- Carries current of a few milliamps from the rim of a 3 V coin cell to a circuit board.
- Datum: the cell's axis, and the board's back face with depth counted away from the board.
- Board: 1.0 mm thick, with a solder hole 1.2 mm across, 20.25 mm from the cell's axis.
- A plastic carrier lies between 2.2 and 3.4 mm deep. Its slot, 2.8 x 1.0 mm, reaches from 0.15 mm beyond the hole's centre to 0.85 mm on the cell's side of it; the wall farther from the cell can take the contact's bending load.
- Cell: 24.5 mm across, rim from 4.4 to 9.4 mm deep. It is pushed in toward the board and can be lifted out again.
- Steel floor of the housing at 9.4 mm depth, not to be touched.
- Fitted through the carrier from the cell's side, then soldered.
- One per gauge, 4,000 gauges a year.

The path runs from the board, through the carrier and across to the rim, so a folded strip suits it better than a wire. Phosphor bronze conducts, springs and solders well. The strip is 0.3 x 2 mm, formed on a multi-slide and nickel plated.

A tag 1.0 mm wide and 0.9 mm long enters the solder hole. The full width behind it forms shoulders that stop on the board. From there the strip passes the carrier's slot, turns 90° toward the cell and runs 6.1 mm along the carrier. It then turns away from the board by 70°, not 90°, so that its far end leans on the rim about 7 mm deep.

Beyond the contact point the end is bent outward by 60°. This lip guides the cell in and stops short of the steel floor. The tight bends have 0.6 mm inside radius, twice the thickness.

The 70° are set by the smallest cell. At the lower limit of 24.2 mm, and resting against the far side of its seat, its rim stands 0.3 mm farther from the contact. A bend of 83° would put the contact point only 0.02 mm inside the full-size rim and lose such a cell. At 70° the point starts 0.5 mm inside, and presses with just under 3 N on a full-size cell and about 1 N on the smallest. The cell also tips the lip toward the floor as it pushes the strip back. The lip's last flat is therefore 1.0 mm long, which keeps it about 0.4 mm off the floor; with 1.6 mm it would all but touch.

The part in CadQuery (millimetres):

```python
"""Plus contact.

X is the depth from the board's back face. Z points toward the cell, whose axis is at z = 20.4.
"""

import math

import cadquery as cq

STRIP_T = 0.3
PLUS_CONTACT = (STRIP_T, 2, [3, (90, 0.6), 6.1, (-70, 0.6), 2.2, (-60, 1), 1])  # free shape; the cell's rim pushes it back by 0.5
TAG = (0.9, 1)  # solder tag: length, width


def strip(t, width, steps, tag=False):
    """A bent strip that starts along X on z = 0; a positive bend turns up."""
    # middle line as (x, z, heading): two ends of the first flat, then
    # the middle of each bend, its end and the end of the flat after it
    path = [(0, t / 2, 0), (steps[0], t / 2, 0)]
    for (angle, radius), flat in zip(steps[1::2], steps[2::2]):
        x, z, start = path[-1]
        r = math.copysign(radius + t / 2, angle)
        cx, cz = x - r * math.sin(start), z + r * math.cos(start)
        for turn in (angle / 2, angle):
            heading = start + math.radians(turn)
            path.append((cx + r * math.sin(heading), cz - r * math.cos(heading), heading))
        x, z, heading = path[-1]
        path.append((x + flat * math.cos(heading), z + flat * math.sin(heading), heading))

    lower, upper = (
        [(x - s * math.sin(a), z + s * math.cos(a)) for x, z, a in path]
        for s in (-t / 2, t / 2)
    )
    bends = range(2, len(path), 3)

    profile = cq.Workplane("XZ").moveTo(*lower[0]).lineTo(*lower[1])
    for i in bends:
        profile = profile.threePointArc(lower[i], lower[i + 1]).lineTo(*lower[i + 2])
    profile = profile.lineTo(*upper[-1])
    for i in reversed(bends):
        profile = profile.lineTo(*upper[i + 1]).threePointArc(upper[i], upper[i - 1])
    piece = profile.lineTo(*upper[0]).close().extrude(width / 2, both=True)

    if tag:
        length, tag_width = TAG
        piece = piece.union(
            cq.Workplane("XY")
            .box(length, tag_width, t, centered=(False, True, False))
            .translate((-length, 0, 0))
        )
    return piece


result = strip(*PLUS_CONTACT, tag=True)
```
